We need a fixed end stop for the waist of a robot arm that turns ±165°. Two 7° plastic pads in the turning part strike it from either side, with 2.6 kN when the drive stalls at its peak.

The datum is the waist axis and the top of the gear's flange, 115 mm across. The gear's body rises inside 90 mm diameter. Twelve M4 screws on a 102 mm circle hold the gear, two of them 15° to either side of the stop's middle; longer ones may be used.

The aluminium base wall round the gear spans radius 58.5 to 72 and ends 8 mm above the datum. It may be machined to suit you. The turret's underside passes at 10 mm. Its groove spans radius 52 to 69 and is 18.5 mm high from the datum. The pads sit in deeper pockets at its ends and span 10.5 to 20.5 mm. One per robot, 200 robots a year.

Gear screws alone shouldn't take 2.6 kN sideways, so the stop is also a key. Its upright dog spans radius 52.5 to 68.5. The outer 10 mm sits in a slot in the base wall and passes the blow to the casting. The inner end joins a curved foot on the gear's flange, under two of its screws.

The foot is 5 mm thick and 11 wide. With M4 heads it reaches 9 mm, which leaves 1 mm under the turret. The dog is 18 mm high and has 0.5 mm of air in the groove.

Of the 30° left by the travel, the pads take 14. A dog of 7.5° leaves 8.5° for margin and for the turret's metal between the pads. At mid-radius it is 7.9 mm thick. The force acts about 6 mm above the wall: 2600 x 6.25 / 166 mm³ gives about 100 MPa, comfortable in C45 steel. It is milled and zinc plated, with 2.5 mm corner radii.

CAD program (CadQuery, mm):

```python
"""Waist stop block."""

import math
import cadquery as cq

CLEAR = {3: 3.4, 4: 4.5, 5: 5.5, 6: 6.6, 8: 9, 10: 10.5}
pcd, n, m = 102, 12, 4
inner, outer, dog, height, foot = 52.5, 68.5, 7.5, 18, (11, 5)
STOP_CORNER = 2.5
BLOCK_FILLET = 1.5


def polar(radius, angle):
    a = math.radians(angle)
    return (radius * math.cos(a), radius * math.sin(a))


def sector(inner, outer, first, last, height, corner=STOP_CORNER):
    """Part of a ring, between two angles."""
    middle = (first + last) / 2
    return (
        cq.Workplane("XY")
        .moveTo(*polar(inner, first))
        .lineTo(*polar(outer, first))
        .threePointArc(polar(outer, middle), polar(outer, last))
        .lineTo(*polar(inner, last))
        .threePointArc(polar(inner, middle), polar(inner, first))
        .close()
        .extrude(height)
        .edges("|Z")
        .fillet(corner)
    )


def arc_slot(radius, half_angle, width, height):
    r_in, r_out = radius - width / 2, radius + width / 2
    x, y = polar(radius, half_angle)
    dx, dy = polar(width / 2, half_angle + 90)
    return (
        cq.Workplane("XY")
        .moveTo(*polar(r_in, -half_angle))
        .threePointArc((r_in, 0), polar(r_in, half_angle))
        .threePointArc((x + dx, y + dy), polar(r_out, half_angle))
        .threePointArc((r_out, 0), polar(r_out, -half_angle))
        .threePointArc((x + dx, -y - dy), polar(r_in, -half_angle))
        .close()
        .extrude(height)
    )


# The foot, with fillets where the dog leaves its outer edge
corner_x, corner_y = polar((pcd + foot[0]) / 2, dog / 2)
block = (
    arc_slot(pcd / 2, 180 / n, foot[0], foot[1])
    .union(sector(inner, outer, -dog / 2, dog / 2, foot[1]))
    .edges(
        cq.selectors.BoxSelector(
            (corner_x - 0.5, -corner_y - 0.5, 1),
            (corner_x + 0.5, corner_y + 0.5, foot[1] - 1),
        )
    )
    .fillet(BLOCK_FILLET)
)

# The dog
block = block.union(sector(inner, outer, -dog / 2, dog / 2, height))

# The screw holes
holes = (
    cq.Workplane("XY")
    .polarArray(pcd / 2, -180 / n, 360 / n, 2)
    .circle(CLEAR[m] / 2)
    .extrude(foot[1])
)

result = block.cut(holes)
```
